- Input shaft of the strain wave reducer that bends a robot's wrist. A belt pulley drives it.
- Datum: inner face of the main bearing, positive toward the pulley.
- Main bearing: 8 × 16 × 5, from 0 to 5. It alone locates the shaft lengthwise.
- Second bearing: 4 × 9 × 4, from -22.5 to -18.5. It must not take thrust.
- Wave generator: 8 mm bore, from -11.7 to -0.6, M3 set screw at -9.4, keyway for a 2 × 2 × 8 key.
- Pulley: 8 mm bore, from 7.5 to 19.9, M3 set screw at 13.7, the same key.
- Spacer: 8.1 mm bore, 10.5 mm outside, from 5 to 7.5, between the main bearing's inner ring and the pulley.
- Peak torque 0.68 N m, up to 4,000 rpm, both directions.
- 1,000 a year; grease inside.

The bores fix most diameters: 8 mm for the hubs and the main bearing, 4 mm for the second one. What is left to settle is how the shaft is held lengthwise.

A collar, 10 mm across and 0.6 mm thick, stands between wave generator and main bearing and stops both. It keeps the shaft from moving toward the pulley; the other way the pulley holds it, fixed by its set screw and resting on the main bearing through the spacer. At the other end the shoulder stays 0.6 mm short of the small bearing, so the shaft can float there as it warms. The main seat is 8.005 mm, a light press; the small one is 3.995 mm and slides.

Each hub has a keyseat 1.2 mm deep for the torque, and a flat 0.5 mm deep where its set screw bears. The screw then raises no burr that would jam the hub.

At the keyseat, taken as 6.8 mm round, 0.68 N m gives 11 MPa. C45 needs no hardening for that. It is turned from bar, and keyseats and flats are milled.

The model, in CadQuery:

```python
"""Wave shaft, along z toward the pulley. The brief's datum, the main bearing's inner face, is at z = 49.5."""

import cadquery as cq

LIGHT = 0.005
KEY = 2
KEY_LENGTH = 8
KEY_SUNK = 1.2
PULLEY_FOOT = 57
PULLEY_WIDTH = 12.4
PULLEY_SCREW = PULLEY_FOOT + PULLEY_WIDTH / 2
CUP_17_WIDTH = 6.5
CUP_17_DEPTH = 21.4
CUP_17_HUB_LENGTH = 4.6
FLEX_5_FACE = 21
SPLINE_5_SEAT = FLEX_5_FACE + CUP_17_DEPTH
CAP_SEAT = SPLINE_5_SEAT + CUP_17_WIDTH
WAVE_BEARING = 49.5
WAVE_BEARING_END = 54.5
NOSE_BEARING = 27
NOSE_FLOAT = 0.6
SHAFT_FLAT = 0.5
NOSE_END = NOSE_BEARING + 4 + NOSE_FLOAT
# (diameter, height)
WAVE_SHAFT = [(3.4, 26.2), (4 - LIGHT, 26.5), (4 - LIGHT, NOSE_END), (5.2, NOSE_END), (8, 33.6), (8, CAP_SEAT), (10, CAP_SEAT), (10, WAVE_BEARING),
              (8 + LIGHT, WAVE_BEARING), (8 + LIGHT, WAVE_BEARING_END), (8, 56), (8, 68.5), (7, 69)]
WAVE_5_SCREW = SPLINE_5_SEAT - CUP_17_HUB_LENGTH / 2
WAVE_KEY = 43


def keyseat(d, at):
    return (
        cq.Workplane("XZ", origin=(0, d / 2 - KEY_SUNK, at))
        .slot2D(KEY_LENGTH, KEY, 90)
        .extrude(-(KEY_SUNK + 1))
    )


def hub_seat(d, screw_at, key_at):
    """The key carries a hub's torque; the set screw on its flat holds it along the shaft."""
    flat = (
        cq.Workplane("XY")
        .box(SHAFT_FLAT + 1, 12, 4.5, centered=(False, True, True))
        .translate((d / 2 - SHAFT_FLAT, 0, screw_at))
    )
    return flat, keyseat(d, key_at)


shaft = (
    cq.Workplane("XZ")
    .polyline([(0, WAVE_SHAFT[0][1]), *[(d / 2, z) for d, z in WAVE_SHAFT], (0, WAVE_SHAFT[-1][1])])
    .close()
    .revolve(360, (0, 0, 0), (0, 1, 0))
)
for cut in hub_seat(8, WAVE_5_SCREW, WAVE_KEY) + hub_seat(8, PULLEY_SCREW, PULLEY_SCREW):
    shaft = shaft.cut(cut)

result = shaft
```
